- Holds the lower end of a balance spring on a robot's shoulder. There are two springs, one on each side plate.
- Datum: middle of the plate's top edge, above the shoulder axis.
- Plate: 20 mm thick, with two M8 threads in its edge, 28 mm in front of and behind the datum. The edge is flat for 42 mm forward.
- Spring pin: 12 mm, level and square to the plate, 38 mm above the edge.
- The spring's 16 mm wide joint is centred 2 mm outside the plate's middle on one side of the robot, and 38 mm outside it on the other.
- Pull: up to 1.9 kN, reached when it is level. It swings from about 50 degrees behind upright, through upward, to level as the arm goes forward. Its upward part is about 0.5 kN at most.
- 300 a year; one shape for both sides is wanted.

One shape serves both sides if the spring can sit against either face of the upright. So the upright is 20 thick and stands from 10 to 30 mm outside the plate's middle. One joint bears on its inner face, centred at 2, the other on its outer face, centred at 38.

The foot is 40 wide, to carry that upright out beyond the 20 mm edge. It is 74 long, which ends 5 mm inside the flat, and 10 thick. A level pull of 1.9 kN at 38 mm height tips it with 72 N m. About the foot's end, 65 mm from the far M8, that is 1.1 kN. The outer spring also pulls upward with up to 0.5 kN, 48 mm from the edge's inner corner, while the screws sit only 10 mm from it. That adds 0.5 x 48 / (2 x 10) = 1.2 kN to each, still little for an M8.

The upright is 36 wide and 55 high, with at least 11 mm of steel round the 12 mm hole. I mill the anchor from a sawn block of S355. A welded angle would put its seam right at the root, where the pull rises and falls with every lift.

The part in build123d (millimetres):

```python
"""Spring anchor. Stands on a cheek's top edge; its upright is at -y."""

from collections import namedtuple
from build123d import *

CLEAR = {4: 4.5, 5: 5.5, 6: 6.6, 8: 9, 10: 11, 12: 13.5}
CHEEK_R = 170
CHEEK_T = 20
ANCHOR_RISE, ANCHOR_H, ANCHOR_W, ANCHOR_T, ANCHOR_FOOT, ANCHOR_SCREWS = 208, 55, 36, 20, (74, 40, 10), (-28, 28)
RodEnd = namedtuple("RodEnd", "d pitch ball_w eye_w eye ball reach thread")
ROD_END_12 = RodEnd(12, 1.75, 16, 12, 32, 22.2, 54, 33)
DOWN = (Align.CENTER, Align.CENTER, Align.MAX)


def top(z):
    return Plane.XY.offset(z)


def drill(face, points, d, depth):
    with Locations(face), Locations(*points):
        Cylinder(d / 2, depth, align=DOWN, mode=Mode.SUBTRACT)


length, width, t = ANCHOR_FOOT
rise = ANCHOR_RISE - CHEEK_R
with BuildPart() as anchor:
    with Locations((0, CHEEK_T / 2, 0)):
        Box(length, width, t, align=(Align.CENTER, Align.MAX, Align.MIN))
    with Locations((0, CHEEK_T / 2 - width, 0)):
        Box(ANCHOR_W, ANCHOR_T, ANCHOR_H, align=(Align.CENTER, Align.MIN, Align.MIN))
    drill(top(t), [(x, 0) for x in ANCHOR_SCREWS], CLEAR[8], t)
    drill(Plane.XZ.offset(width - CHEEK_T / 2), [(0, rise)], ROD_END_12.d, ANCHOR_T)

result = anchor.part
```
